This piston with its rod pulls a gripper's two levers, 5.7 mm per stroke, with 0.7 MPa on the rod side (141 N); 20,000 a year. Taking the head's front face as zero and rearward as positive, it runs in a 20 mm cylinder and a 12 mm rod bearing, both finished sizes, goes in nose first through the bearing's own 12 × 16 mm lip seal, and carries a 16 × 20 mm lip seal for a 3.2 mm groove, a 19 × 15 × 2.5 mm magnet ring of rubber-bonded ferrite, a 1.5 mm thick bumper of 11.2 mm bore against the front face, and a 3 × 9.8 mm cross pin at -25.65, on which two lever forks, together 4.6 mm thick, slide. A spring of 9 mm outside diameter, 21.2 mm long when the piston is fully back, pushes from a seat at 11.4; a cap lies at 9.4, and at full forward stroke a fixed plate stands at -29.5.

Everything but the fork slot and pin hole is round about one axis, so I turn it from 6061-T6 bar and hard anodise it for sliding. The rod is polished. Bare sizes are 11.925 and 19.875 mm; with the coat that leaves at least 0.05 mm of play on the rod and 0.10 mm on the head, so the rod does most of the guiding, and the head touches the cylinder only when tilted.

The spring is longer than the room behind, so it goes into a 9.5 mm pocket, 18.5 mm deep, that runs on into the rod. The weakest ring lies under the bumper's groove: 27.6 mm², or 5 MPa at 141 N.

The head is 8.7 mm long and has grooves for seal and magnet; the land behind the magnet is only 16.6 mm across, so the ring stretches over it. A slot 5 mm wide takes both forks, and a 2.97 mm hole grips the pin. I have that hole plugged while the piston is anodised: the coat would shrink it to 2.945 mm and raise the interference from 0.03 to 0.055 mm. The nose has a 30° lead for the rod seal. The slot and the pin hole pass through that seal too, and sharp edges could cut its lip, so I round them to 0.5 mm where they meet the rod's surface, before anodising. A 0.3 mm round would reach 0.44 mm deep at the slot, and the lead takes 0.46 mm off the radius at the nose, so none of it would be left there.

The model, in FreeCAD:

```python
"""Piston. Along z: the rod below zero, the head above."""

from math import asin, degrees, radians, tan

import FreeCAD as App
import Part
from FreeCAD import Vector

EDGE = 0.3  # edge break and lead-in
SEAL_LEAD = 30  # angle of the cones that seals pass
ANODISE_UM = 25  # on body and piston, which are drawn bare
GROWTH = ANODISE_UM / 1000  # of a diameter, as half of the coat builds up on each side
ROD_SIZE = 12
BORE_SIZE = 20
ROD_BORE = ROD_SIZE + GROWTH
BORE_D = BORE_SIZE + GROWTH
BORE_X = 28
GAP_CLOSED = 16.2  # 16.3 at most
GAP_OPEN = 26.8  # 26.3 at least
FINGER_STROKE = (GAP_OPEN - GAP_CLOSED) / 2
PIVOT_X = 5.5
PIVOT_Y = 13
ARM_L = 12.5
FORK_LEAD = 5
SWING = degrees(asin(FINGER_STROKE / 2 / ARM_L))  # each way from mid-stroke
PIN_X = PIVOT_X + PIVOT_Y * tan(radians(FORK_LEAD + SWING))
STROKE = PIN_X - PIVOT_X - PIVOT_Y * tan(radians(FORK_LEAD - SWING))
PISTON_GLAND_D = 16
LIP_GLAND_W = 3.2
ROD_PLAY, HEAD_PLAY = 0.05, 0.1  # the least, once both mates are anodised
ROD_D, PISTON_D = ROD_SIZE - ROD_PLAY - GROWTH, BORE_SIZE - HEAD_PLAY - GROWTH
BUMPER_BORE = 11.2
BUMPER_T = 1.5
PISTON_X = BORE_X + BUMPER_T + STROKE
LAND, GROOVE_PLAY = 1, 0.2
MAGNET_BORE = 15
MAGNET_T = 2.5
MAGNET_LIP_D = 16.6
MAGNET_AT = 2 * LAND + LIP_GLAND_W
HEAD_L = MAGNET_AT + MAGNET_T + LAND
PISTON_GROOVES = {  # start, floor diameter, width
    "bumper": (-BUMPER_T - GROOVE_PLAY, BUMPER_BORE, BUMPER_T + GROOVE_PLAY),
    "seal": (LAND, PISTON_GLAND_D, LIP_GLAND_W),
    "magnet": (MAGNET_AT, MAGNET_BORE, MAGNET_T + GROOVE_PLAY),
}
PIN_HOLE_D = 2.97  # plugged in the anodising bath
PIN_AT = PIN_X - PISTON_X
ROD_NOSE, ROD_SLOT_W, ROD_SLOT_DEPTH, ROD_LEAD = 3.3, 5, 7.8, 0.8
ROD_ROUND = 0.5  # on the edges that pass the rod seal, deep enough to outlast the lead
ROD_END = PIN_AT - ROD_NOSE
POCKET_D, POCKET_DEPTH = 9.5, 18.5


def turned(profile):
    """The solid that (radius, height) points sweep about the z axis."""
    points = [Vector(r, 0, z) for r, z in profile]
    face = Part.Face(Part.makePolygon(points + points[:1]))
    return face.revolve(Vector(0, 0, 0), Vector(0, 0, 1), 360)


def make_ring(outside, bore, length):
    return Part.makeCylinder(outside / 2, length).cut(Part.makeCylinder(bore / 2, length))


rod_r, head_r, lip_r = ROD_D / 2, PISTON_D / 2, MAGNET_LIP_D / 2
# turned from 45 degrees, so that the surface's seam misses the slot and the pin hole
piston = turned([(0, ROD_END), (rod_r, ROD_END),
                 (rod_r, 0), (head_r - EDGE, 0), (head_r, EDGE), (head_r, MAGNET_AT),
                 (lip_r, MAGNET_AT), (lip_r, HEAD_L - EDGE), (lip_r - EDGE, HEAD_L), (0, HEAD_L)])
piston = piston.rotated(Vector(0, 0, 0), Vector(0, 0, 1), 45)
for z, floor, width in PISTON_GROOVES.values():
    piston = piston.cut(make_ring(BORE_D, floor, width).translated(Vector(0, 0, z)))
piston = piston.removeSplitter()

# spring pocket
pocket_r = POCKET_D / 2
piston = piston.cut(turned([(0, HEAD_L), (pocket_r + EDGE, HEAD_L), (pocket_r, HEAD_L - EDGE),
                            (pocket_r, HEAD_L - POCKET_DEPTH), (0, HEAD_L - POCKET_DEPTH)]))

# clevis for both forks
slot = Part.makeBox(ROD_SLOT_W, ROD_BORE, 2 * ROD_SLOT_DEPTH,
                    Vector(-ROD_SLOT_W / 2, -ROD_BORE / 2, ROD_END - ROD_SLOT_DEPTH))
slot = slot.makeFillet(EDGE, [e for e in slot.Edges if e.BoundBox.YLength > 1])
piston = piston.cut(slot)
piston = piston.cut(Part.makeCylinder(PIN_HOLE_D / 2, ROD_BORE, Vector(-ROD_BORE / 2, 0, PIN_AT), Vector(1, 0, 0)))

# rounded mouths of slot and pin hole; a round runs on along the slot's whole edge
mouths = [Vector(*at) for s in (1, -1)
          for at in ((0, s * rod_r, ROD_END + ROD_SLOT_DEPTH), (s * rod_r, PIN_HOLE_D / 2, PIN_AT))]
piston = piston.makeFillet(
    ROD_ROUND, [min(piston.Edges, key=lambda e: e.distToShape(Part.Vertex(at))[0]) for at in mouths])

# lead for the rod seal
lead = ROD_LEAD * tan(radians(SEAL_LEAD))
piston = piston.cut(turned([(rod_r - lead, ROD_END), (rod_r + lead, ROD_END), (rod_r + lead, ROD_END + 2 * ROD_LEAD)]))

result = piston
Part.show(result)
```
